A heater's barrel, of 100 mm radius, rests on a base with two side walls. This wall also carries the gas valve. Measure x back from the outlet and y down the wall from its top edge.

- The wall leans 20.5° outward toward the floor, and seats on the barrel 41.5° from its bottom, with 3.5 mm screws at x 184 and 340.
- It runs from x 170.5 to 353.5 at the top, and its rear end slants 6° rearward toward the floor. The floor line lies at y 127.5 in front and rises 0.237 mm per mm rearward.
- End panels: 3.2 mm rivets, two at each end, 6 mm in from it, at y 60.5 and 108.5 in front and at y 40.5 and 64.5 behind. Floor cover: two 3.5 mm screws at x 202.5 and 322, 6 mm above the floor line.
- Knob: axis at x 291, y 36; 31 mm across; pushed in 4 mm with up to 40 N.
- Hose connector: 38.5 mm behind the knob, 6° upward; 14 mm shank, then a hexagon 18 mm across flats, whose underside lies 2.6 mm deeper than the faces of the valve's feet.
- Valve: two feet, for 3.5 mm screws, lie 45.5 mm along that line, 23.5 mm to each side. Two M3 standoffs, 8 mm each side of the knob, end 4.8 mm deeper. The knob's skirt stands 1.2 mm outside the feet's faces.

The valve's supports lie on two levels, 4.8 mm apart, so the wall needs a sunk floor round knob and connector. I press it from 1.2 mm DC01 steel in one sheet, with a pear-shaped recess 4.8 mm deep. The pushed knob then keeps 0.8 mm above the floor. Its walls slope and its corners are rounded, so the sheet can flow into the die, and a raised bead runs round the edge.

The top flange folds outward by 69°, which makes it tangent to the barrel at the seat. It is 13 mm wide and has 4 mm holes. A rib parallel to the bottom edge stiffens the long free span.

In the recess an 8 mm hole clears the knob's 6 mm stem and a 15 mm hole the connector's shank. The standoffs' screws next to the stem take the push close to where it acts. Trimming and piercing follow the forming, and powder coat protects the sheet.

The part in FreeCAD (millimetres):

```python
"""Near side.

x runs forward and is 0 at the outlet, y runs up and is 0 at the top edge, so places
behind the outlet and below the edge are negative. z points outward from the outer face.
"""

import FreeCAD as App
import Part
from FreeCAD import Vector
from math import acos, cos, degrees, hypot, radians, sin, tan

SIDE_T = 1.2
EMBOSS_R = 1.2
CLEAR = {3: 3.4, 3.5: 4}
RIVET_HOLE = 3.4
TILT = 12.5
ROOT_R = 1.6
BASE_X, BASE_H, SPLAY, LEAN = (-170.5, -353.5), 127.5, 20.5, 6
SEAT_ANGLE, SEAT_W, SEAT_SCREW, SEAT_X = 41.5, 13, 7, (-184, -340)
FRONT_RIVETS, REAR_RIVETS, COVER_SCREW_X, EDGE, TAB = (-60.5, -108.5), (-40.5, -64.5), (-202.5, -322), 6, 13
SIDE_RIB_X, SIDE_RIB_UP, RIB_W, RIB_H = (-189, -341), 14, 5, 2.5
KNOB_AT, BARB_X, PEAR_R, BEAD_W, BEAD_H, RECESS = (-291, -36), 38.5, (31.5, 19), 5, 3, 4.8
BRACKET_X, BRACKET_Y = 45.5, 23.5
STANDOFF_Y = 8
STEM_D = 6
BARB_HOLE = 15

Z = Vector(0, 0, 1)


def polar(r, angle):
    return r * cos(radians(angle)), r * sin(radians(angle))


def slope(angle):
    return tan(radians(angle))


RISE = slope(TILT) / cos(radians(SPLAY))


def above_floor(x, up):
    """A point on a base side, so far from its bottom edge."""
    return x, (BASE_X[0] - x) * RISE - BASE_H + up * hypot(1, RISE)


SEAT_BEND = 90 - SEAT_ANGLE + SPLAY
PEAR = App.Placement(Vector(*KNOB_AT, 0), App.Rotation(Z, 180 - LEAN))
PEAR_ANGLE = degrees(acos((PEAR_R[0] - PEAR_R[1]) / BARB_X))  # where the arcs meet the straight sides
SIDE_RIVETS = [(BASE_X[0] - EDGE, y) for y in FRONT_RIVETS] + [(BASE_X[1] + y * slope(LEAN) + EDGE, y) for y in REAR_RIVETS]
SIDE_SCREWS = [above_floor(x, EDGE) for x in COVER_SCREW_X]


def folded(x, points, t, r):
    """The section at x of a sheet whose middle runs through the (y, z) points, bent to the inside radius r.

    z is measured from the middle of the sheet, which lies t / 2 below the outer face.
    """

    def right(u):
        return Vector(0, u.z, -u.y)

    points = [Vector(x, y, z - t / 2) for y, z in points]
    here = points[0] + right((points[1] - points[0]).normalize()) * (t / 2)
    edges = []
    # along one face of the sheet, then back along the other
    for path in (points, points[::-1]):
        runs = [(b - a).normalize() for a, b in zip(path, path[1:])]
        for corner, u, v in zip(path[1:], runs, runs[1:]):
            turn = 1 if u.cross(v).x > 0 else -1
            centre = corner + (v - u).normalize() * ((r + t / 2) / cos(u.getAngle(v) / 2))
            radius = r + t / 2 + turn * t / 2
            a = centre + right(u) * (turn * radius)
            middle = centre + (u - v).normalize() * radius
            b = centre + right(v) * (turn * radius)
            edges += [Part.LineSegment(here, a).toShape(), Part.Arc(a, middle, b).toShape()]
            here = b
        across = right(runs[-1]) * (t / 2)
        near, far = path[-1] + across, path[-1] - across
        edges += [Part.LineSegment(here, near).toShape(), Part.LineSegment(near, far).toShape()]
        here = far
    return Part.Face(Part.Wire(edges))


def emboss_rib(sheet, a, b, t):
    a, b = Vector(*a, 0), Vector(*b, 0)
    length = (b - a).Length
    place = App.Placement((a + b) * 0.5, App.Rotation(Vector(1, 0, 0), b - a))
    wave = [(-RIB_W, 0), (-RIB_W / 2, 0), (0, RIB_H), (RIB_W / 2, 0), (RIB_W, 0)]
    section = folded(-length / 2, wave, t, EMBOSS_R)

    # round ends: half of the wave, turned about the end of the rib
    half = section.common(Part.makeBox(length, 2 * RIB_W, 4 * RIB_W, Vector(-length, 0, -2 * RIB_W)))
    end = half.Faces[0].revolve(Vector(-length / 2, 0, 0), Z, 180)
    rib = section.extrude(Vector(length, 0, 0)).multiFuse([end, end.rotated(Vector(0, 0, 0), Z, 180)])
    rib.Placement = place

    slot_r = RIB_W - 0.5
    slot = Part.makeBox(length, 2 * slot_r, t, Vector(-length / 2, -slot_r, -t)).multiFuse(
        [Part.makeCylinder(slot_r, t, Vector(x, 0, -t)) for x in (-length / 2, length / 2)]
    )
    slot.Placement = place
    return sheet.cut(slot).fuse(rib)


def side_sheet():
    """A base side before it is trimmed: flange and rib."""
    sheet = folded(
        BASE_X[1] - 2 * TAB,
        [(-BASE_H - TAB, 0), (0, 0), polar(SEAT_W, SEAT_BEND)],
        SIDE_T,
        ROOT_R,
    ).extrude(Vector(BASE_X[0] - BASE_X[1] + 3 * TAB, 0, 0))
    return emboss_rib(sheet, *[above_floor(x, SIDE_RIB_UP) for x in SIDE_RIB_X], SIDE_T)


def pear(inset):
    big, small = (r - inset for r in PEAR_R)
    big_x, big_y = polar(big, PEAR_ANGLE)
    small_x, small_y = polar(small, PEAR_ANGLE)
    a, b = Vector(big_x, big_y, 0), Vector(big_x, -big_y, 0)
    c, d = Vector(BARB_X + small_x, -small_y, 0), Vector(BARB_X + small_x, small_y, 0)
    return Part.Face(
        Part.Wire(
            [
                Part.Arc(a, Vector(-big, 0, 0), b).toShape(),
                Part.LineSegment(b, c).toShape(),
                Part.Arc(c, Vector(BARB_X + small, 0, 0), d).toShape(),
                Part.LineSegment(d, a).toShape(),
            ]
        )
    )


def recess_sheet():
    """The near side's sheet: the recess lies inside a raised bead."""
    wall = [(-2, 0), (0, 0), (BEAD_W / 2, BEAD_H), (BEAD_W + RECESS / 4, -RECESS), (2 * BEAD_W + 1, -RECESS)]
    down = Vector(0, 0, -SIDE_T)
    opening = pear(-1.5).extrude(down)
    opening.Placement = PEAR

    # the bead: two arcs joined by two straight sides
    centre = Vector(0, 0, 0)
    section = folded(0, wall, SIDE_T, EMBOSS_R).translated(Vector(0, -PEAR_R[0], 0))
    upper = section.rotated(centre, Z, 90 + PEAR_ANGLE)
    lower = section.rotated(centre, Z, 90 - PEAR_ANGLE)
    run_x, run_y = polar(PEAR_R[1] - PEAR_R[0], PEAR_ANGLE)
    upper_run, lower_run = Vector(BARB_X + run_x, run_y, 0), Vector(BARB_X + run_x, -run_y, 0)
    big_arc = upper.revolve(centre, Z, 360 - 2 * PEAR_ANGLE)
    small_arc = lower.translated(lower_run).revolve(Vector(BARB_X, 0, 0), Z, 2 * PEAR_ANGLE)

    floor = pear(2 * BEAD_W).extrude(down).translated(Vector(0, 0, -RECESS))
    recess = big_arc.multiFuse([lower.extrude(lower_run), small_arc, upper.extrude(upper_run), floor])
    recess.Placement = PEAR
    return side_sheet().cut(opening).fuse(recess)


def trim_side(sheet):
    front, rear = BASE_X
    foot = above_floor(rear, 0)[1] / (1 + slope(LEAN) * RISE)  # where the rear edge meets the bottom edge
    corners = [(front, TAB), (rear, TAB), (rear, 0), (rear + foot * slope(LEAN), foot), (front, -BASE_H)]
    outline = Part.Face(
        Part.makePolygon([Vector(x, y, -2 * SEAT_W) for x, y in corners + corners[:1]])
    ).extrude(Vector(0, 0, 4 * SEAT_W))
    bottom = [e for e in outline.Edges if e.BoundBox.ZLength > 1 and e.CenterOfMass.y < -TAB]
    return sheet.common(outline.makeFillet(2.5, bottom))


def drill(sheet, points, diameter, place=App.Placement()):
    """Holes through the sheet, at points given in the frame of place."""
    tools = []
    for x, y in points:
        at = place.multVec(Vector(x, y, -2 * RECESS))
        tools.append(Part.makeCylinder(diameter / 2, 3 * RECESS, at))
    return sheet.cut(tools)


side = trim_side(recess_sheet().removeSplitter())

# rivets and cover screws
side = drill(side, SIDE_RIVETS, RIVET_HOLE)
side = drill(side, SIDE_SCREWS, CLEAR[3.5])

# stem, barb, standoffs and bracket
side = drill(side, [(0, 0)], STEM_D + 2, PEAR)
side = drill(side, [(BARB_X, 0)], BARB_HOLE, PEAR)
side = drill(side, [(0, -STANDOFF_Y), (0, STANDOFF_Y)], CLEAR[3], PEAR)
side = drill(side, [(BRACKET_X, -BRACKET_Y), (BRACKET_X, BRACKET_Y)], CLEAR[3.5], PEAR)

# seat screws, through the flange
seat_y, seat_z = polar(SEAT_SCREW, SEAT_BEND)
normal = Vector(0, *polar(1, SEAT_BEND + 90))
side = side.cut(
    [
        Part.makeCylinder(
            CLEAR[3.5] / 2, 2 * SIDE_T, Vector(x, seat_y, seat_z - SIDE_T / 2) - normal * SIDE_T, normal
        )
        for x in SEAT_X
    ]
)

result = side.removeSplitter()
Part.show(result)
```
